Carries the swivelling tiller column of a pallet truck. Datum: column axis; heights are from the floor.

- Column: 35 in diameter, in two ball bearings, 35 x 72 x 17, at 718 to 735 and 759 to 776.
- Support: a plate with its top at 724.5 and an 82.3 hole; four M6 threads on a 98 circle, at 45°.
- A 12 mm steel peg points rearward from the column at height 787 and ends 43 from the axis. It must stop the swivel at ±45°.
- A rubber ring, 34 x 3, is to drag lightly on the column between the bearings.
- A cover leaves room up to 795.
- Load: 500 N on the grip puts 8 kN across the upper bearing. Pulled sideways on a lowered arm, it brings 245 N m to the stop.
- Indoors; 300 a year.

Both bearing seats must share one axis, so the housing is turned from aluminium 6061, which cuts quickly and needs no paint. The seats are 71.98, a light press, and lie either side of a land bored 36, just clear of the column. A groove in that land, 39.9 across and 4 wide, squeezes the rubber ring by 18 % for a steady drag.

An 82 spigot centres the housing in its plate, and a flange 112 across and 8 thick takes the four screws.

Above the upper bearing the wall goes on as a rim to 793, with a gap milled toward the rear. The gap's faces are set back by the peg's radius, so the peg meets them squarely at 45°. This is the weak spot: 245 N m puts 6.2 kN on a wall 5.5 thick, and the steel peg will dent it.

The model, in CadQuery:

```python
"""Column housing."""

from math import cos, radians, sin
import cadquery as cq

T10 = 9.53
SIDES = (1, -1)  # right, left
PASS = {3: 3.4, 4: 4.5, 5: 5.5, 6: 6.6, 8: 9, 10: 11}  # clearance holes
TOWER_ARM = 715
RACE_GRIP = 0.02
SWIVEL = 45
COLUMN_D = 35
PEG_D = 12
BEARING_D = 72
BEARING_H = 17
HOUSING_Z, HOUSING_TOP, HOUSING_D, HOUSING_FLANGE, HOUSING_PILOT, HOUSING_CIRCLE = 718, 776, 84, 112, 82, 98
RIM_FOOT, RIM_TOP = 779, 793  # a gap in the housing's rim stops the peg
RING_FLOOR = 39.9
RING_GROOVE = 4
RING_Z = 747


def polar(radius, angle, centre=(0, 0)):
    return (centre[0] + radius * cos(radians(angle)), centre[1] + radius * sin(radians(angle)))


def section(profile):
    """Half the section of a round piece, from (diameter, z) points."""
    return cq.Workplane("XZ").polyline([(d / 2, z) for d, z in profile]).close()


BRIDGE_TOP = TOWER_ARM + T10
BEARING_SEAT, BEARING_Z = BEARING_D - RACE_GRIP, (HOUSING_Z, HOUSING_TOP - BEARING_H)
LAND_D, LAND_RECESS, LAND = COLUMN_D + 1, BEARING_D - 10, (HOUSING_Z + BEARING_H, BEARING_Z[1])  # between the bearings
LOWER_SEAT = [(BEARING_D + 1, HOUSING_Z), (BEARING_SEAT, HOUSING_Z + 0.5), (BEARING_SEAT, LAND[0]), (LAND_RECESS, LAND[0]), (LAND_RECESS, LAND[0] + 2), (LAND_D, LAND[0] + 2)]
UPPER_SEAT = [(BEARING_D + 1, RIM_TOP), (BEARING_D + 1, HOUSING_TOP + 1), (BEARING_SEAT, HOUSING_TOP), (BEARING_SEAT, LAND[1]), (LAND_RECESS, LAND[1]), (LAND_RECESS, LAND[1] - 2), (LAND_D, LAND[1] - 2)]
HOUSING = [(HOUSING_PILOT - 1, HOUSING_Z), (HOUSING_PILOT, HOUSING_Z + 0.5), (HOUSING_PILOT, BRIDGE_TOP), (HOUSING_FLANGE, BRIDGE_TOP), (HOUSING_FLANGE, BRIDGE_TOP + 8),
           (HOUSING_D, BRIDGE_TOP + 8), (HOUSING_D, RIM_TOP)]
RIM_APEX = (0, -PEG_D / 2 / sin(radians(SWIVEL)))  # where the planes of the two stop faces meet

ring_groove = cq.Workplane("XY", origin=(0, 0, RING_Z - RING_GROOVE / 2)).circle(RING_FLOOR / 2).extrude(RING_GROOVE)
flange_holes = (
    cq.Workplane("XY", origin=(0, 0, HOUSING_Z))
    .polarArray(HOUSING_CIRCLE / 2, 45, 360, 4)
    .circle(PASS[6] / 2)
    .extrude(RIM_TOP - HOUSING_Z)
)
rim_gap = (
    cq.Workplane("XY", origin=(0, 0, RIM_FOOT))
    .polyline([RIM_APEX, *[polar(HOUSING_D, 90 - s * SWIVEL, RIM_APEX) for s in SIDES]])
    .close()
    .extrude(RIM_TOP - RIM_FOOT)
)

housing = (
    section([*HOUSING, *UPPER_SEAT, *LOWER_SEAT[::-1]])
    .revolve(360, (0, 0, 0), (0, 1, 0))
    .cut(ring_groove)
    .cut(flange_holes)
    .cut(rim_gap)
)

result = housing
```
